A robot arm slews on two ball bearings; this piece holds them in the base. All heights are from the bench, on the slewing axis, with X forward.
- Bearings 50 x 65 x 7 mm, outer faces at z 27 and z 54. Their inner rings are clamped on a spacer of 13 ±0.025 mm, and clamping must not load the balls.
- The base's top sheet lies at z 46 with a 76.3 mm hole. Four M4 studs rise from it to z 51, on a 124 mm circle at 40°, 125°, 235° and 320°.
- Two 6 mm steel stop pins stand at radius 48 mm, ±172.2°; each takes 188 N from the side.
- A screw with a 9 mm head, and its key, pass at (57, 0).
- The turning plate above starts at z 56.
- Overturning moment 10 Nm in work, 45 Nm in a stall.
- 100 a year, for a dry room; the outside stays in view.

Two seats that must share an axis call for turning, here from a slug of 6061-T6, clear anodised because it shows.

The body is 76 mm across and hangs through the sheet. A ring 150 mm across and 6 mm thick rests on top, wide enough for the studs, which end 1 mm below its upper face. That face is at z 52, 4 mm below the turning plate. The body rises past it to z 54, flush with the upper bearing, so 2 mm remain there.

The seats are bored to 64.98 mm, a light press on the outer rings. Between them a land of 61 mm bore gives each ring a shoulder 2 mm high. It is 13 mm long to match the spacer, and each shoulder is held to ±0.025 mm; a longer or shorter land would push the balls sideways when the inner rings are clamped.

With the bearing centres 20 mm apart, 10 Nm puts 500 N on each seat. The pins are pressed into reamed 5.98 mm holes.

CAD program (build123d, mm):

```python
"""Waist housing."""

import math
from collections import namedtuple
from build123d import *

WAIST_STOP = 165
PRESS = 0.02
LEAD_IN = 0.5
Bearing = namedtuple("Bearing", "bore outside width race")
B6810 = Bearing(50, 65, 7, 55.6)


def ring(pcd, angles, x=0):
    return [(x + pcd / 2 * math.cos(math.radians(a)), pcd / 2 * math.sin(math.radians(a))) for a in angles]


PLINTH_H = 46
RING_D, RING_H, HOUSING_D = 150, 6, 76
PILLARS = ring(124, (40, 125, 235, 320))
WAIST_LOW = 27
WAIST_HIGH = 54
WAIST_LAND = (WAIST_LOW + B6810.width, WAIST_HIGH - B6810.width)  # the housing's shoulders between the outer rings
WAIST_STOP_R, WAIST_PIN_D = 48, 6
WAIST_STOPS = ring(2 * WAIST_STOP_R, [s * (WAIST_STOP + 2 * math.degrees(math.asin(WAIST_PIN_D / 2 / WAIST_STOP_R))) for s in (1, -1)])
TIE_PCD, KEY_HOLE_D = 114, 10  # a key reaches the turret's tie screws through the base, one after the other
KEY_HOLE = ring(TIE_PCD, [0])
CUT = Mode.SUBTRACT
ORIGIN = Location()


def outline(corners):
    """A polygon of (x, y) or (x, y, corner radius)."""
    with BuildSketch() as sketch:
        points = [c[:2] for c in corners]
        turn = sum(a[0] * b[1] - a[1] * b[0] for a, b in zip(points, points[1:] + points[:1]))
        Polygon(*(points if turn > 0 else points[::-1]), align=None)
        for corner in corners:
            if len(corner) > 2:
                fillet(sketch.vertices().sort_by_distance((*corner[:2], 0))[0], corner[2])
    return sketch.sketch


def discs(points, d):
    with BuildSketch() as sketch:
        with Locations(*points):
            Circle(d / 2)
    return sketch.sketch


def broken(profile):
    """The corners of a turned profile (r, z), with those given as (r, z, chamfer) broken."""
    points = []
    for before, corner, after in zip(profile[-1:] + profile, profile, profile[1:] + profile[:1]):
        for other in (before, after) if len(corner) > 2 else (None,):
            share = corner[2] / math.dist(corner[:2], other[:2]) if other else 0
            points.append(tuple(c + (o - c) * share for c, o in zip(corner[:2], other or corner)))
    return points


def spin(profile, place=ORIGIN, mode=Mode.ADD):
    revolve(place * (Plane.XZ * outline(broken(profile))), Axis(place), mode=mode)


def layer(sketch, z0, z1, mode=Mode.ADD):
    extrude(Plane.XY.offset(z0) * sketch, z1 - z0, dir=(0, 0, 1), mode=mode)


def waist_housing_profile():
    bore, land, body, rim, top = (B6810.outside - PRESS) / 2, B6810.outside / 2 - 2, HOUSING_D / 2, RING_D / 2, PLINTH_H + RING_H
    low, high = WAIST_LAND
    return [(bore, WAIST_LOW, LEAD_IN), (body, WAIST_LOW, 1), (body, PLINTH_H), (rim, PLINTH_H, LEAD_IN), (rim, top, 2), (body, top), (body, WAIST_HIGH, LEAD_IN),
            (bore, WAIST_HIGH, LEAD_IN), (bore, high), (land, high), (land, low), (bore, low)]


with BuildPart() as part:
    spin(waist_housing_profile())
    layer(discs(PILLARS, 4) + discs(KEY_HOLE, KEY_HOLE_D) + discs(WAIST_STOPS, WAIST_PIN_D - PRESS), PLINTH_H, PLINTH_H + RING_H, CUT)

result = part.part
```
